Each actuator has four of these cams, so 12,000 a year. Each one works a roller microswitch near an end of a 90° travel.

The cam sits on an 8 mm shaft between steel washers 16 mm across, clamped with 150 N. It takes 6 mm of the shaft's length. A fitter must be able to turn it against the clamp with a screwdriver from the side, and friction must then keep it there.

The roller is 5 mm in diameter and 4 mm wide, centred on the cam's thickness. At rest its crown is 13 mm from the shaft axis. The switch trips after 1.2 mm of lift, give or take 0.6, and allows 0.8 mm more. Its mounting slides 1 mm either way to take up that spread. Once tripped, it must stay so for at least 7° further. The room is dry and the motion slow.

Acetal slides well under a roller, and 12,000 a year suits a moulding tool.

The base radius is 13 mm, where the resting roller just touches. The lobe rises 1.7 mm, which takes a nominal switch 0.5 mm past its trip point, inside the 0.8 mm allowed. A late switch is slid inwards, an early one outwards. The lobe's top spans 40°, well beyond the 7° needed, with a 15° ramp on each side so that it works both ways.

Twelve notches, 3 mm wide, take the screwdriver. They are only 0.9 mm deep in one face, so they end 0.1 mm short of the roller's track.

Both faces are cored out between hub and rim to a 2 mm web, for even cooling. The hub stays 6 mm thick and takes the clamp load: 150 N on about 81 mm² is 1.9 MPa, low enough to limit creep. At a friction of 0.2 its two faces hold about 0.3 N m.

The part in OpenSCAD (millimetres):

```openscad
// Cam.

$fn = 96;

CAM_SHAFT_D = 8;
CAM_R = 13;
CAM_RISE = 1.7;
CAM_T = 6;
CAM_LOBE = 40;
CAM_RAMP = 15;
CAM_NOTCHES = 12;
CAM_NOTCH = [3, 0.9];  // width, depth
WEB_T = 2;  // thickness left between the two cored faces
eps = 0.01;

function polar(r, angle) = [r * cos(angle), r * sin(angle)];

module cam_outline() {
    top = CAM_LOBE / 2;
    foot = CAM_LOBE / 2 + CAM_RAMP;
    polygon(concat(
        [for (a = [-top : 2.5 : top]) polar(CAM_R + CAM_RISE, a)],
        [for (a = [foot : 2.5 : 360 - foot]) polar(CAM_R, a)]
    ));
}

// Ring-shaped core with drafted walls and a rounded floor, sunk into the face at z = 0
module groove(hub, rim, depth) {
    rotate_extrude()
        offset(r = 0.6, $fn = 32) offset(delta = -0.6)
            polygon([
                [hub - 0.2, -depth],
                [hub + 0.2, depth],
                [rim - 0.2, depth],
                [rim + 0.2, -depth]
            ]);
}

// A moulded disc on the cam shaft, cored out on both faces between hub and rim.
module webbed(thickness, rim_d) {
    depth = (thickness - WEB_T) / 2;
    hub = CAM_SHAFT_D / 2 + 2.5;
    difference() {
        linear_extrude(thickness) children();
        translate([0, 0, -eps])
            cylinder(r = CAM_SHAFT_D / 2 + 0.05, h = thickness + 2 * eps);
        groove(hub, rim_d / 2, depth);
        translate([0, 0, thickness]) mirror([0, 0, 1])
            groove(hub, rim_d / 2, depth);
    }
}

// A screwdriver in the notches, which lie beside the roller's track, turns it against 0.3 N m of friction
difference() {
    webbed(CAM_T, 2 * CAM_R - 4) cam_outline();
    for (i = [0 : CAM_NOTCHES - 1])
        rotate([0, 0, i * 360 / CAM_NOTCHES])
            translate([CAM_R - 3, -CAM_NOTCH[0] / 2, -eps])
                cube([6, CAM_NOTCH[0], CAM_NOTCH[1] + eps]);
}
```
